- Rear half of a four-pole, 400 V contactor's body, round its magnet. Two per panel, 4,000 a year; 53 °C air.
- Datum: centre of the back face; y up, z forward, mm.
- Mounting plate: M4 screws at (−30,−57.5) and (0,57.5). The contactor must slide down off copper links above it.
- Magnet core: 22 x 58, underside at z 4.7, on two rubber pads 18 x 4 x 3 at y ±12. They press with about 140 N, to be tested.
- Coil tabs: 4.8 x 0.8, leaving upward at x ±24.4, z 35.2.
- Front housing: 70 x 104, joint at z 36. Tongues spanning 65.2 x 60.8 reach 2 into the base. Four 2.9 mm tapping screws from behind at (±17,±35).
- Terminal cages, 14 x 10.5, sink to z 35.8 at x ±8.5 and ±25.5, y −44.3.
- Interlock: 22 wide, 5.5 deep, from z 24, in either side.

This half has to locate a magnet, insulate it and stand on the plate. Glass-filled, flame-retardant polyamide does all three, and at 4,000 a year one moulding replaces a frame and its brackets.

The well for the magnet is 65.4 x 61 mm at its mouth, which centres the housing's tongues. Two ribs 22.2 mm apart hold the core sideways, and four posts hold it endwise with 0.1 mm at each end. The pads lie in recesses in the 3 mm floor. That leaves 2.5 mm for 3 mm of rubber, a squeeze of a sixth.

The housing's screws sit in deep wells open at the back, with 3 mm of plastic under their heads. 

The upper foot has a slot open at its end, so the contactor can slide down past that screw. Pockets beside the well let the lower cages sink and keep the walls thin. Short ribs stop the interlock from being pushed inward.

The part in build123d (millimetres):

```python
"""Contactor base."""

from build123d import *

CUT = Mode.SUBTRACT
DRAFT = 0.5
ROOT = 0.5
PLAY = 0.3  # a running fit in a moulding
SCREW_HOLE = 3.2
SCREW_WELL = (9.4, 6.4)
CLEAR_M4 = 4.5
CONTACTOR_WIDTH, CONTACTOR_LENGTH = 70, 104
FOOT_LENGTH, FOOT, FOOT_HOLES = 125, 3, (30, 57.5)
POLE_PITCH, POLE_WIDTH = 17, 15.2
POLES = [(i - 1.5) * POLE_PITCH for i in range(4)]
BASE_TOP = 36
WALL = 2
WELL = (65.4, 61)
POCKET_Y = WELL[1] / 2 + WALL
POCKET_END = 50.2
CHAMBER_R = 1
PARTITIONS = [x + POLE_PITCH / 2 for x in POLES[:-1]]
GROOVE = 1.2
GROOVE_DEEP = 1
CORNER_GROOVE_X = 34.7
TWIN_GROOVES = [x + side * GROOVE for x in PARTITIONS for side in (-1, 1)]
TOE, TOE_TOP, TOE_GAP = 46, 8, 12
RIB, CORE_NEST, PORT_STOP = 1.6, 40, 9
COLUMNS = (POLE_PITCH, 35)
CORE_STOP_X = 6
PORT_STOP_Y = 8
CORE_LENGTH = 58
STACK = 22
YOKE = 9
CORE_Z = 4.7
CORE_PAD_SIZE = (18, 4)
CORE_PAD_Z = 2.2
CORE_PADS = [(0, 12), (0, -12)]
BOBBIN_Z = CORE_Z + YOKE
BOBBIN_TOP = 35.2
BOBBIN_TUBE = (24.8, 18.8)
COIL_BUILD = 9.6
TAB = 4.8
TAB_END = 60
TAB_X = BOBBIN_TUBE[0] / 2 + COIL_BUILD + TAB / 2
PORT = 22
PORT_Z = 24
INTERLOCK_HALF = 5.5


def corners(x, y):
    return [(i * x, j * y) for j in (1, -1) for i in (-1, 1)]


def grown(size, by):
    return size[0] + 2 * by, size[1] + 2 * by


def rectangle(width, height, radius=0):
    with BuildSketch() as shape:
        RectangleRounded(width, height, radius) if radius else Rectangle(width, height)
    return shape.sketch


def disc(diameter):
    with BuildSketch() as shape:
        Circle(diameter / 2)
    return shape.sketch


def prism(sketch, start, end, at=((0, 0),), draft=0, mode=Mode.ADD, blend=0):
    """Extrudes a sketch from one level to another at each place, narrowing by the draft as it goes; blend rounds its far end."""
    solid = extrude(sketch, abs(end - start), dir=(0, 0, 1), taper=draft, mode=Mode.PRIVATE).solid()
    if blend:
        solid = solid.fillet(blend, solid.edges().group_by(Axis.Z)[-1])
    with Locations(*[(x, y, start) for x, y in at]):
        add(solid if end > start else solid.mirror(Plane.XY), mode=mode)


def new_edges_at(level):
    return edges(Select.LAST).filter_by_position(Axis.Z, level - 0.01, level + 0.01)


def rooted(sketch, start, end, at=((0, 0),), draft=DRAFT, root=ROOT, blend=0):
    """A prism that stands on a face, with a fillet round its foot."""
    prism(sketch, start, end, at, draft, blend=blend)
    fillet(new_edges_at(start), root)


PORT_SPOTS = [(side * CONTACTOR_WIDTH / 2, 0) for side in (1, -1)]


def pole_ends(y):
    return [(x, side * y) for x in POLES for side in (1, -1)]


def creepage_grooves(top, bottom):
    """Two with a rib between them on each partition, and one at each corner, in both end faces."""
    places = [(x, side * CONTACTOR_LENGTH / 2) for x in (-CORNER_GROOVE_X, *TWIN_GROOVES, CORNER_GROOVE_X) for side in (1, -1)]
    prism(rectangle(GROOVE, 2 * GROOVE_DEEP), top, bottom, places, DRAFT, CUT)


toe = (FOOT_LENGTH - CONTACTOR_LENGTH) / 2
toe_y, recess = (FOOT_LENGTH - toe - WALL) / 2, (TOE - 3 * WALL) / 2
with BuildPart() as base:
    prism(rectangle(CONTACTOR_WIDTH, FOOT_LENGTH, 3), 0, FOOT)
    prism(rectangle(CONTACTOR_WIDTH, CONTACTOR_LENGTH), FOOT, BASE_TOP, draft=DRAFT)
    prism(rectangle(POLE_WIDTH, POCKET_END - POCKET_Y, CHAMBER_R), BASE_TOP, FOOT, pole_ends((POCKET_Y + POCKET_END) / 2), DRAFT, CUT, blend=ROOT)
    creepage_grooves(BASE_TOP, TOE_TOP)
    # Ribbed feet
    prism(rectangle(TOE, toe + WALL), FOOT, TOE_TOP, [(0, toe_y), (0, -toe_y)], DRAFT)
    prism(rectangle(recess, toe - WALL - 1, 1), TOE_TOP, FOOT, corners((recess + WALL) / 2, toe_y + 0.5), DRAFT, CUT, blend=ROOT)
    prism(disc(CLEAR_M4), 0, FOOT, corners(*FOOT_HOLES), mode=CUT)
    # The upper screw is reached between the links; its slot lets the contactor down off their legs
    prism(rectangle(TOE_GAP, toe), TOE_TOP, FOOT, [(0, (FOOT_LENGTH - toe + 1) / 2)], DRAFT, CUT)
    prism(rectangle(CLEAR_M4, toe + CLEAR_M4, CLEAR_M4 / 2 - 0.05), 0, FOOT, [(0, FOOT_HOLES[1] + toe / 2)], mode=CUT)
    # Magnet well with the core's nest and the interlock's stops
    prism(rectangle(*WELL, 1), BASE_TOP, FOOT, draft=DRAFT, mode=CUT, blend=ROOT)
    prism(rectangle(*grown(CORE_PAD_SIZE, ROOT), 1), FOOT, CORE_PAD_Z, CORE_PADS, mode=CUT)
    rooted(rectangle(RIB, CORE_NEST), FOOT, BOBBIN_Z - 0.1, [(side * (STACK + 0.2 + RIB) / 2, 0) for side in (1, -1)])
    prism(rectangle(WALL, WALL), FOOT, BOBBIN_Z, corners(CORE_STOP_X, CORE_LENGTH / 2 + 1.1), DRAFT)
    prism(rectangle(PORT_STOP, RIB), FOOT, PORT_Z + 4, corners((WELL[0] - PORT_STOP + 1) / 2, PORT_STOP_Y), DRAFT)
    prism(rectangle(2 * INTERLOCK_HALF + PLAY, PORT + PLAY), BASE_TOP, PORT_Z, PORT_SPOTS, DRAFT, CUT)
    prism(rectangle(TAB + 0.2, TAB_END), BOBBIN_TOP, BASE_TOP, [(side * TAB_X, TAB_END / 2) for side in (1, -1)], mode=CUT)
    # Screw wells
    prism(disc(SCREW_WELL[0]), FOOT, BASE_TOP, corners(*COLUMNS), DRAFT)
    prism(disc(SCREW_WELL[1]), 0, BASE_TOP - FOOT, corners(*COLUMNS), DRAFT, CUT)
    prism(disc(SCREW_HOLE), BASE_TOP - FOOT, BASE_TOP, corners(*COLUMNS), mode=CUT)

result = base.part
```
